This part tops the steered head of a small vehicle and joins it to the kingpin. Datum: the kingpin's axis, x ahead and y left, wheels straight.

- Below: two upright cheeks, 8 thick, with inner faces at y ±26.5. Tyre tops lie 4 mm under the cheeks' top edges.
- Kingpin: 24.8 mm spigot under a 33 mm shoulder, carrying 900 N down.
- A spring's pin at (0, 125) pulls rearward with up to 400 N. A damper's pin stands at (−28, −88). Both have 9.8 mm feet.
- Fixed rubber stops, 40 mm across, stand 80 mm from the axis, 75.9° to either side of the y axis. They must limit steering to 50° each way.
- A fixed inductive sensor with a 12 mm face looks down from 2 mm above, 70 mm from the axis, 55° right of straight ahead. The metal under it must grow evenly from 5° to 45° of left steering.
- 120 a year.

One flat plate can be lever, stop and sensor target at once, so I laser-cut it from 10 mm S235 and weld it to cheeks and kingpin.

The body is 80 mm wide, which leaves 5.5 mm outside each cheek for a weld. Carried between the cheeks, 900 N bends it with about 15 MPa across the kingpin's hole.

The spring's lever is 30 mm wide. Its straight flanks also meet the stops: 80 × sin 25.9° = 35 mm, which is half the lever plus the rubber's radius, so it stops at 50°. At the lever's root 400 N × 85 mm gives 23 MPa in the plate's plane.

The sensor's edge is an arc of 72 mm radius, set 17 mm off the axis. Seen from the sensor, the edge moves from 64.4 to 76.0 mm between 5° and 45°, which sweeps almost the whole 12 mm face.

The holes are 25 mm for the kingpin and 10 mm for the pins, 0.2 over their spigots.

The model, in CadQuery:

```python
"""Steering crown."""

import math
import cadquery as cq

PLATE_T = 10
SHAFT_D = 25
LEVER_R = 125
LEVER_W = 30
CAM_R, CAM_OFFSET, CAM_ANGLE = 72, 17, -170  # this eccentric edge crosses the steering sensor's face evenly from 5 to 45 degrees of steering
DAMPER_ARM = (-28, -88)


def polar(radius, angle):
    return radius * math.cos(math.radians(angle)), radius * math.sin(math.radians(angle))


w, (x, y) = LEVER_W / 2, DAMPER_ARM

# the sensor's eccentric edge
cam = (
    cq.Workplane("XY")
    .moveTo(*polar(CAM_OFFSET, CAM_ANGLE))
    .circle(CAM_R)
    .extrude(PLATE_T)
    .intersect(
        cq.Workplane("XY", origin=(x, -2 * CAM_R, 0))
        .box(40 - x, 2 * CAM_R, PLATE_T, centered=False)
    )
)

# the levers of spring and damper
levers = (
    cq.Workplane("XY")
    .polyline([
        (x - 12, y - 12), (x + 12, y - 12), (x + 12, -40), (40, -40), (40, 40), (w, 40),
        (w, LEVER_R + 17), (-w, LEVER_R + 17), (-w, 40), (x - 12, 40),
    ])
    .close()
    .extrude(PLATE_T)
)
levers = levers.edges("|Z").edges(cq.selectors.BoxSelector((-41, 39, -1), (41, 41, PLATE_T + 1))).fillet(10)
levers = levers.edges("|Z").edges("<Y").fillet(11)
levers = levers.edges("|Z").edges(">Y").fillet(12)

crown = levers.union(cam)
crown = crown.cut(cq.Workplane("XY").circle(SHAFT_D / 2).extrude(PLATE_T))
crown = crown.cut(
    cq.Workplane("XY").pushPoints([(0, LEVER_R), (x, y)]).circle(10 / 2).extrude(PLATE_T)
)

result = crown
```
